Both legs of a walking robot hang from this part, which ties two hip drives to the pelvis spine. Origin midway between the hip axes: x sideways, z up. The drives' rear faces and the spine's lie in one plane, y = 0.

- Hip drives: axes at x = ±104, 130 mm round. Each has a 72 mm centring dome, eight M4 screws from behind on a 121 mm circle, and a 4 mm dowel above its axis on that circle, midway between two screws.
- Spine: 48 mm wide, M5 threads at x = ±15, z = −27, 0 and 27.
- Leg cables: 6.5 mm, each in a grommet for a 13 mm hole, at x = ±37, z = −37. Their clips need M3 threads at x = ±36, z = 35.
- Load at one hip: 600 N upward, 107 mm ahead of the plane, together with 222 N m about x or about y.
- 50 a year.

All faces lie in one plane, so a flat plate does the job. It is milled from both sides, with the bores and dowel holes cut true to each other.

The worst load twists the arm between hip and spine: 222 N m plus 600 × 0.107 = 64 N m, so 286 N m. The plate is 8 mm thick, and weakest through the cable hole and the clip's thread, which leave 86 mm of its 102 mm height. That gives 3 × 286,000 / (86 × 8²) = 156 MPa of shear, or about 270 MPa as equivalent stress. 6061-T6 would be close to yield. 7075-T6 leaves a factor of 1.9.

The outline is a dog-bone: 132 mm discs behind the drives, joined by a waist hollowed to 88 mm in the middle, where the spine backs it. The 72 mm bores centre the drives and the dowels take their torque. The M4 heads are sunk 4.2 mm. Six M5 screws clamp the plate to the spine, and the clips screw straight into the plate.

With screws alone, the plate could slip on the spine. About y the joint takes 222 + 600 × 0.104 = 284 N m, but at 10 kN a screw and a friction of 0.15 the six screws hold only 0.15 × 10,000 × (4 × 0.0309 + 2 × 0.015) = 230 N m. So two hardened steel dowels, 6 × 20 mm, sit at x = 0, z = ±27. They take the whole moment at 284 / 0.054 = 5.3 kN each, which is 110 MPa on the walls of the plate's holes. They are pressed into the plate, flush with its rear face, and slide into the spine, whose designer is asked for two reamed 6 mm holes at the same places, 13 mm deep.

CAD program (CadQuery, mm):

```python
"""Pelvis plate, drawn where it sits in the robot: the brief's origin is at x = 0, y = 107, z = 901 here, and +y points to the rear."""

import math
import cadquery as cq

CLEARANCE = {4: 4.5, 5: 5.5}  # ISO 273 medium
COUNTERBORE = {4: 7.6}
LEAD_IN = 0.4
HIP_X = 104
HIP_Z = 901

# The hip roll module's rear, which the plate holds
MOUNT_CIRCLE = 121
DOME = 72
DOWEL = 4
SINK = 4.2

SPINE_REAR = 107
PELVIS_PLATE_T = 8
PELVIS_GROMMET = 13
PELVIS_CABLE_AT = (37, 864)
PELVIS_DOWEL, PELVIS_DOWELS = 6, [(0, 874), (0, 928)]  # reamed; pressed in here, they keep the plate from turning on the spine
DRUM_R = 66
HOLLOW_R = 60
HOLLOW_Z = 104  # from the hips' axis to the centres of the hollows


def pairs(*points):
    return [(s * u, v) for u, v in points for s in (1, -1)]


def make_pelvis_plate():
    # Where the straight flanks touch the drums and the hollows
    angle = math.atan2(HOLLOW_Z, -HIP_X) - math.acos((DRUM_R + HOLLOW_R) / math.hypot(HIP_X, HOLLOW_Z))
    du, dv = HIP_X + DRUM_R * math.cos(angle), DRUM_R * math.sin(angle)
    hu, hv = -HOLLOW_R * math.cos(angle), HOLLOW_Z - HOLLOW_R * math.sin(angle)
    end, waist = HIP_X + DRUM_R, HOLLOW_Z - HOLLOW_R

    plate = (
        cq.Workplane("XZ", origin=(0, SPINE_REAR, HIP_Z))
        .moveTo(du, -dv)
        .threePointArc((end, 0), (du, dv))
        .lineTo(hu, hv)
        .threePointArc((0, waist), (-hu, hv))
        .lineTo(-du, dv)
        .threePointArc((-end, 0), (-du, -dv))
        .lineTo(-hu, -hv)
        .threePointArc((0, -waist), (hu, -hv))
        .close()
        .extrude(-PELVIS_PLATE_T)
    )

    # The modules' domes are the pilots; their bores have a lead-in at the front
    front = cq.Workplane("XZ", origin=(0, SPINE_REAR, 0))
    plate = plate.copyWorkplane(front).pushPoints(pairs((HIP_X, HIP_Z))).hole(DOME)
    plate = (
        plate.faces("<Y")
        .edges("%CIRCLE")
        .edges(cq.selectors.RadiusNthSelector(0))
        .chamfer(LEAD_IN)
    )

    # Long screws from the rear, and the dowels that take the torque
    for s in (1, -1):
        rear = cq.Workplane("ZX", origin=(s * HIP_X, SPINE_REAR + PELVIS_PLATE_T, HIP_Z))
        plate = (
            plate.copyWorkplane(rear)
            .polarArray(MOUNT_CIRCLE / 2, 22.5, 360, 8)
            .cboreHole(CLEARANCE[4], COUNTERBORE[4], SINK)
        )
        plate = (
            plate.copyWorkplane(rear)
            .pushPoints([(MOUNT_CIRCLE / 2, 0), (-MOUNT_CIRCLE / 2, 0)])
            .hole(DOWEL)
        )

    # Cable grommets, threads for the cable clamps, screws and dowels to the spine
    for points, d in (
        (pairs(PELVIS_CABLE_AT), PELVIS_GROMMET),
        (pairs((36, 936)), 3),
        (pairs((15, 874), (15, HIP_Z), (15, 928)), CLEARANCE[5]),
        (PELVIS_DOWELS, PELVIS_DOWEL),
    ):
        plate = plate.copyWorkplane(front).pushPoints(points).hole(d)
    return plate


result = make_pelvis_plate()
```
